Return torque needed: 1 to 2 N mm, on a small hinged armature that a magnet pulls in by 11° to trip a breaker. Every extra N mm is taken from the tripping effort, which has little to spare.

The armature hinges on a 2 mm pin, our datum, between ears 8.4 mm apart inside. With y pointing away from the magnet and z toward the armature, its underside is 2 mm from the pin's axis. At rest the magnet side is tilted 11° up. A second, fixed 2 mm pin lies parallel at y 2.1, z -7. The spring must push the armature up on the magnet side, and fit without screws. Three per breaker, so 300,000 a year.

Only 1 mm lies between the hinge pin's surface and the armature's underside, so the coil has to be fine. Wire of 0.3 mm, wound 2.6 mm inside and 3.2 mm outside, leaves 0.3 mm over the pin and 0.4 mm under the armature.

The hinge pin carries the coil, and the two legs keep it from turning. The longer, 8.5 mm, reaches past the fixed pin and bears on its magnet side. The shorter presses under the armature about 4 mm from the hinge.

With 4.2 turns the rate is about 1.9 N mm per radian. A wind-up of 40° gives 1.3 N mm at rest, and the 11° pull-in adds only 0.4 N mm. A shorter coil would be stiffer and make the torque depend more on leg angle. Spring steel wire, formed by machine, suits both the size and the quantity.

CAD program (build123d, mm):

```python
"""Armature spring."""

from math import asin, atan2, cos, degrees, hypot, radians, sin, sqrt, tau
from build123d import *

REST_PIN = Vector(133.1, 39.5)
HINGE = Vector(131, 46.5)
HINGE_D = 2
HINGE_GAP = 2
PULL_IN = 11


def heading(v):
    return degrees(atan2(v.Y, v.X))


def polar(r, angle):
    return Vector(r * cos(radians(angle)), r * sin(radians(angle)))


def swung(point, pivot, angle):
    return pivot + (Vector(point) - pivot).rotate(Axis.Z, angle)


def bent_wire(d, at, way, toward, moves):
    """Wire formed by moves: FEED length, TURN angle, or BEND angle, radius, pitch. Coils rise in pairs of tangent arcs."""
    with BuildPart() as piece:
        with BuildSketch(Plane(at, toward, way)):
            Circle(d / 2)
        with BuildLine():
            for word, amount, *bend in moves:
                if word == "FEED":
                    at = Line(at, at + way * amount) @ 1
                elif word == "TURN":
                    toward = toward.rotate(Axis((0, 0, 0), way), amount)
                else:
                    (r, pitch), axis, n = bend, Axis((0, 0, 0), way.cross(toward)), round(amount / 100)
                    for left in reversed(range(n)):
                        inward = toward.rotate(axis, amount / n)
                        onward = (inward.cross(axis.direction) * tau * r + axis.direction * pitch * bool(left)).normalized()
                        chord = (toward - inward) * r + axis.direction * (pitch * amount / 360 / n)
                        lean = chord.dot(way + onward)
                        reach = chord.length ** 2 / (lean + hypot(lean, (way - onward).length * chord.length))
                        arc = TangentArc(at, at + (chord + (way - onward) * reach) / 2, tangent=way)
                        at, way, toward = TangentArc(arc @ 1, at + chord, tangent=arc % 1) @ 1, onward, inward
        sweep()
    return piece.part


def side(x, point):
    return Vector(x, point.X, point.Y)


def armature_spring_wire():
    """One leg on the rest pin, the other under the armature. Drawn as fitted at rest, wound up 40°; the free spring has 40° less bend in its coil."""
    d, r, leg = 0.3, 1.45, 8.5
    pin, tip = REST_PIN - HINGE, swung((-4.2, HINGE_GAP - d / 2), Vector(), -PULL_IN)
    first, last = heading(pin) - degrees(asin((r + (HINGE_D + d) / 2) / pin.length)), heading(tip) + degrees(asin(r / tip.length))
    return d, side(-0.8, polar(r, first + 90) + polar(leg, first)), side(0, polar(-1, first)), side(0, polar(1, first - 90)), [
        ("FEED", leg), ("BEND", 1260 + last - first, r, 0.35), ("FEED", sqrt(tip.length ** 2 - r ** 2))]


result = bent_wire(*armature_spring_wire())
```
